Each driven wheel of a 125 kg robot hangs from the deck on one of these. It joins the gearmotor to the wheel's bearing housing and keeps the two in line.

Datum: axle centre, on the gearmotor side.
- Reducer: 50 mm pilot, 2.8 long; four M5 threads on a 70 circle, at 45°.
- Bearing housing, opposite: 49.96 mm spigot, 9 long, 84 mm flange, same screw circle.
- Foot plate above: underside 202 mm up; M6 countersunk holes at 0 and ±36 fore and aft.
- Folded covers pass 50 mm ahead, behind and below, and cut the lower corners by 20; M5 screws 0 and 72 mm up.
- Bumper on the wheel side: M8 screws 99 mm up, ±36.
- Load: 600 N upward at the tyre, 82 mm out.
- 40 a year.

Alignment decides the form. Reducer and housing both centre in a single 50 mm bore, cut in the same set-up as the outline, so no second bore can put them out of line. Pilot and spigot together are 11.8 mm long, and a 12 mm plate keeps them from touching.

I mill it from 6061-T6 and anodise it. The tyre load acts 76 mm from the plate's middle, which makes 46 N m. Across the bore, where 50 mm of width remains, that gives 46,000 / (50 × 12² / 6) = 38 MPa, or about 40 with the covers' M5 threads taken out of the section, well under the alloy's yield.

The plate is 100 mm wide, so the covers lie flat on its edges and brace it against its partner. The edges are tapped M5, 14 deep, for them, and the top M6, 20 deep, for the foot. An M6 leaves 3 mm of wall each side in 12 mm. The bumper's M8 threads go right through.

The part in CadQuery (millimetres):

```python
"""Drive cheek. The origin is the brief's datum; x points up, and z along the axle toward the wheel."""

import cadquery as cq

SIDES = (-1, 1)
CLEARANCE = {3: 3.4, 4: 4.5, 5: 5.5, 6: 6.6, 8: 9}
DECK, DECK_T = 320, 8
UNDER = DECK - DECK_T
WHEEL_D = 200
AXLE_Z = WHEEL_D / 2
CHEEK_T = 12
CHEEK_HALF = 50
CHEEK_CHAMFER = 20
CHEEK_R = 3
CHEEK_FOOT = (72, 100, 10)
CHEEK_TOP = UNDER - CHEEK_FOOT[2] - AXLE_Z
CHEEK_TOP_Y = (-36, 0, 36)
CHEEK_EDGE_Z = (0, 72)
BUMPER_SCREWS = [(y, 99) for y in (-36, 36)]
PILOT_D = 50
FLANGE_PCD = 70

CHEEK_OUTLINE = [(CHEEK_TOP, -CHEEK_HALF), (CHEEK_CHAMFER - CHEEK_HALF, -CHEEK_HALF), (-CHEEK_HALF, CHEEK_CHAMFER - CHEEK_HALF),
                 (-CHEEK_HALF, CHEEK_HALF - CHEEK_CHAMFER), (CHEEK_CHAMFER - CHEEK_HALF, CHEEK_HALF), (CHEEK_TOP, CHEEK_HALF)]
TAP_DEPTH = {5: 14, 6: 20}

cheek = (
    cq.Workplane("XY")
    .polyline(CHEEK_OUTLINE).close()
    .extrude(CHEEK_T)
    .edges("|Z").filter(lambda e: e.Center().x < 0)
    .fillet(CHEEK_R)
    .faces(">Z").workplane(origin=(0, 0, 0))
    .hole(PILOT_D)
    .edges("%CIRCLE").edges(cq.selectors.RadiusNthSelector(-1))
    .chamfer(0.5)
    .faces(">Z").workplane(origin=(0, 0, 0))
    .polarArray(FLANGE_PCD / 2, 45, 360, 4)
    .hole(CLEARANCE[5])
    .faces(">Z").workplane(origin=(0, 0, 0))
    .pushPoints([(z, y) for y, z in BUMPER_SCREWS])
    .hole(8)
)

top_holes = (
    cq.Workplane("YZ", origin=(CHEEK_TOP, 0, CHEEK_T / 2))
    .pushPoints([(y, 0) for y in CHEEK_TOP_Y])
    .circle(6 / 2)
    .extrude(-TAP_DEPTH[6])
)
cheek = cheek.cut(top_holes)

for side in SIDES:
    edge_holes = (
        cq.Workplane("XZ", origin=(0, side * CHEEK_HALF, CHEEK_T / 2))
        .pushPoints([(x, 0) for x in CHEEK_EDGE_Z])
        .circle(5 / 2)
        .extrude(side * TAP_DEPTH[5])
    )
    cheek = cheek.cut(edge_holes)

result = cheek
```
